Each of a drone's four arms is locked by a hand-tightened threaded collar, and vibration must not turn it back. Design the catch: 600 a year.

Datum: the arm's axis and the collar's inner rim, when tight. The rim is 36.4 in diameter and has 24 notches, 2.5 wide and 3.3 deep along the axis, cut right through its wall. The collar's thread is right-hand with a pitch of 1.5, and it tightens clockwise, seen from the arm's tip. Under the arm are two flat seats, at least 7.5 across and 19 below the axis. One has an M3 thread 29 from the rim. On the other, 10 from the rim, stands a button head 5.7 in diameter, which belongs to another part. Between that seat and the rim the surface lies at least 1 closer to the axis.

The collar must click past the catch while it is tightened. To open it, a gloved finger and thumb lift the catch. It lives outdoors, in rain.

A single leaf can be spring, catch and handle at once. I cut it by laser from 0.5 mm stainless 301 strip, which stands the rain, and bend it once.

One M3 screw holds the leaf at its far end. The other button head isn't in the way: a slot 7 x 6 fits round it and guides the leaf sideways. Near the rim the leaf turns up by 45° and ends in a tooth that reaches about 1 into a notch. One flank of the tooth is square and bars the collar from running back. The other is a ramp, so the collar lifts the tooth as it is tightened. The tip is drawn 1.2 deep, but the ramp meets the notch's edge first and holds it out by 0.2.

With 24 notches it catches every 15°. A collar that comes tight between two clicks can still turn back by up to 15° before the tooth holds it. That is 0.06 along its thread: enough to slacken the joint, but not to open it. So the catch alone doesn't yet meet the brief, and tightening again only brings the collar back between the same two clicks. The joint must get some give: a spring washer under the collar's lip, with room made for it, that yields 0.25 as the collar is tightened by hand. One click is then a quarter of that travel, so the hand can always go on to the next click and stop there, with the tooth right behind the notch's edge. Until the washer is in, feel each arm for play before a flight, and tighten its collar again if there is any; it can still slacken in the air.

Two ears widen the leaf from 11 to 14 for the fingers. Lifting the tip 2 by the ears takes about 8 N and stresses the steel to about 400 MPa at the edge of the screw's head, well within hard spring strip.

The model, in FreeCAD:

```python
"""Pawl. It clicks over the collar's notches while that is tightened, and bars it from running back until it is lifted by its ears.
The origin is on the arm's axis, 17 outward of the collar's inner rim; X runs outward along the arm and Z up."""

import math

import FreeCAD as App
import Part
from FreeCAD import Vector

DOWN = Vector(0, 0, -1)
FORE = Vector(0, -1, 0)
CLEAR = {2: 2.4, 2.5: 2.9, 3: 3.4, 4: 4.5, 5: 5.5}
COLLAR_FROM = -17
NOTCH_W = 2.5
PAWL_T, PAWL_HALF, PAWL_EAR, PAWL_BEND_X, PAWL_BEND, PAWL_R, PAWL_TIP = 0.5, 5.5, 7, COLLAR_FROM - 0.4, 45, 2, 2  # the last is the tooth's length
FAIRING_SEAT = 19
FAIRING_XS = (-46, -27)


def outline(points):
    """A closed wire through corners (u, v) or (u, v, radius)."""
    corners = [Vector(p[0], p[1], 0) for p in points]
    spans, arcs = [], []
    for i, p in enumerate(points):
        corner = corners[i]
        if len(p) == 2:
            spans.append((corner, corner))
            arcs.append(None)
            continue
        r = p[2]
        back = (corners[i - 1] - corner).normalize()
        ahead = (corners[(i + 1) % len(corners)] - corner).normalize()
        half = back.getAngle(ahead) / 2
        start = corner + back * (r / math.tan(half))
        end = corner + ahead * (r / math.tan(half))
        middle = corner + (back + ahead).normalize() * (r / math.sin(half) - r)
        spans.append((start, end))
        arcs.append(Part.Arc(start, middle, end).toShape())
    edges = []
    for i, arc in enumerate(arcs):
        edges.append(Part.LineSegment(spans[i - 1][1], spans[i][0]).toShape())
        if arc:
            edges.append(arc)
    return Part.Wire(edges)


def both_flanks(points):
    return points + [(p[0], -p[1], *p[2:]) for p in points[::-1]]


def slot(x, length, width):
    """A closed wire round a slot along X, centred on (x, 0)."""
    r = width / 2
    a, b = x - length / 2 + r, x + length / 2 - r
    return Part.Wire([
        Part.LineSegment(Vector(a, -r, 0), Vector(b, -r, 0)).toShape(),
        Part.Arc(Vector(b, -r, 0), Vector(b + r, 0, 0), Vector(b, r, 0)).toShape(),
        Part.LineSegment(Vector(b, r, 0), Vector(a, r, 0)).toShape(),
        Part.Arc(Vector(a, r, 0), Vector(a - r, 0, 0), Vector(a, -r, 0)).toShape(),
    ])


PAWL_FROM, TOOTH_FACE, TOOTH_BACK = FAIRING_XS[0] - 4, 0.15 - NOTCH_W / 2, 2.4
PAWL_TOOTH = [(0, TOOTH_FACE), (PAWL_TIP, TOOTH_FACE), (PAWL_TIP, TOOTH_FACE + 0.6), (0, TOOTH_BACK)]  # from the end of the bend: one flank is square, the other a ramp


def pawl_plan():
    """A leaf with two ears for the fingers, up to the bend. The other part's button head guides it in a slot."""
    ear = [(PAWL_FROM, PAWL_HALF, 3), (PAWL_BEND_X - 6.5, PAWL_HALF, 1), (PAWL_BEND_X - 5, PAWL_EAR, 1), (PAWL_BEND_X - 1, PAWL_EAR, 1)]
    neck = [(PAWL_BEND_X - 1, TOOTH_BACK, 0.5), (PAWL_BEND_X, TOOTH_BACK), (PAWL_BEND_X, TOOTH_FACE), (PAWL_BEND_X - 1, TOOTH_FACE, 0.5)]
    rim = outline(ear + neck + both_flanks(ear)[len(ear):])
    hole = Part.Wire([Part.makeCircle(CLEAR[3] / 2, Vector(FAIRING_XS[0], 0, 0))])
    return Part.makeFace([rim, hole, slot(FAIRING_XS[1], 7, 6)], "Part::FaceMakerBullseye")


bend = Vector(PAWL_BEND_X, 0, PAWL_R - FAIRING_SEAT)
leaf = pawl_plan().translated(Vector(0, 0, -FAIRING_SEAT)).extrude(DOWN * PAWL_T)
end = max(leaf.Faces, key=lambda f: f.CenterOfMass.x)
curl = end.revolve(bend, FORE, PAWL_BEND)
tooth = Part.Face(outline(PAWL_TOOTH)).translated(Vector(PAWL_BEND_X, 0, -FAIRING_SEAT)).extrude(DOWN * PAWL_T)
tooth = tooth.rotated(bend, FORE, PAWL_BEND)

result = leaf.fuse([curl, tooth]).removeSplitter()
Part.show(result)
```
